On a spraying drone a hose runs out to each nozzle beneath a folding arm. A clip must hold it to the arm's inner tube.

- The tube is 39.8 mm round with four flats 37 mm across, one of them facing down. It may not be drilled.
- The hose is 8 mm outside, of soft polyurethane. It must be held against a pull of about 20 N when the arm folds, without being pinched shut.
- The hose's centre should lie 28 to 36 mm below the tube's axis, to line up with its path past the hinge.
- Along the tube there are 80 mm free between a rubber collar and the hinge. The clip can be slid on from the tube's inner end before the collar is fitted.
- One tool at most to tighten it; wet with spray all season. 12,000 a year.

Since the tube may not be drilled, the clip has to grip round it. It is a figure-of-eight band in unfilled nylon, which bends without cracking: one eye for the tube, one for the hose. It is 9 mm wide and 1.8 mm thick.

The tube's eye has the same flats as the tube, so the clip cannot turn and the hose stays underneath, 32 mm below the axis. The hose's eye is 8 mm, the hose's own size.

A 1.6 mm slit joins the two eyes. One M3 bolt through the waist draws it shut and tightens both at once. The slit also limits how far the hose can be squeezed. A channel 5.7 mm wide in one cheek keeps the nut from turning, so one key is enough. The bolt's hole is drilled after moulding, which saves a slide.

The part in CadQuery (millimetres):

```python
"""Inner hose clip."""

import math
import cadquery as cq

RIB_DRAFT = 0.5
INNER_D = 39.8
INNER_FLATS = 37
HOSE_DROP = 13.5
HOSE_CLIP_W = 9
CLIP_CHEEK, NUT_CHANNEL = 3.9, (1.8, 5.7)  # half the waist; depth and width of the channel that keeps the nut from turning
WALL = 1.8
EYE_R = 4
SLIT = 1.6


def tan(angle):
    return math.tan(math.radians(angle))


def arm_section(plane, d, flats):
    """The inner tube's shape: a circle with four flats, drafted over half the clip's width."""
    tube = plane.circle(d / 2).extrude(half_w, taper=RIB_DRAFT)
    return tube.intersect(plane.rect(flats, flats).extrude(half_w, taper=RIB_DRAFT))


def clip_waist(flats):
    return -flats / 2 - 5.3


d = INNER_D
flats = INNER_FLATS
half_w = HOSE_CLIP_W / 2
lean = half_w * tan(RIB_DRAFT)
eye = -flats / 2 - HOSE_DROP
stem_h = HOSE_DROP + 1

# outside of one half, narrowing away from the middle plane
middle = cq.Workplane("YZ")
left = -CLIP_CHEEK - NUT_CHANNEL[0]
right = (SLIT + 3.4 * WALL) / 2
half = (
    arm_section(middle, d + 2 * WALL, flats + 2 * WALL)
    .union(middle.center(0, eye).circle(EYE_R + WALL).extrude(half_w, taper=RIB_DRAFT))
    .union(
        middle.center((left + right) / 2, eye + stem_h / 2)
        .rect(right - left, stem_h)
        .extrude(half_w, taper=RIB_DRAFT)
    )
)

# openings, widest at the clip's side face and to size at the middle plane
side = cq.Workplane("YZ", origin=(-half_w, 0, 0))
channel_depth = NUT_CHANNEL[0] + 1  # runs out past the cheek
opening = (
    arm_section(side, d + 2 * lean, flats + 2 * lean)
    .union(side.center(0, eye).circle(EYE_R + lean).extrude(half_w, taper=RIB_DRAFT))
    .union(
        side.center(0, eye + stem_h / 2)
        .rect(SLIT + 2 * lean, stem_h + 2 * lean)
        .extrude(half_w, taper=RIB_DRAFT)
    )
)
channel = (
    side.center(-CLIP_CHEEK - channel_depth / 2, clip_waist(flats))
    .rect(channel_depth + 2 * lean, NUT_CHANNEL[1] + 2 * lean)
    .extrude(half_w, taper=RIB_DRAFT)
)
half = half.cut(opening.mirror("YZ")).cut(channel.mirror("YZ"))

# screw hole across the waist
screw = cq.Workplane("XZ", origin=(0, 5, clip_waist(flats))).circle(3.2 / 2).extrude(10)

result = half.union(half.mirror("YZ")).cut(screw)
```
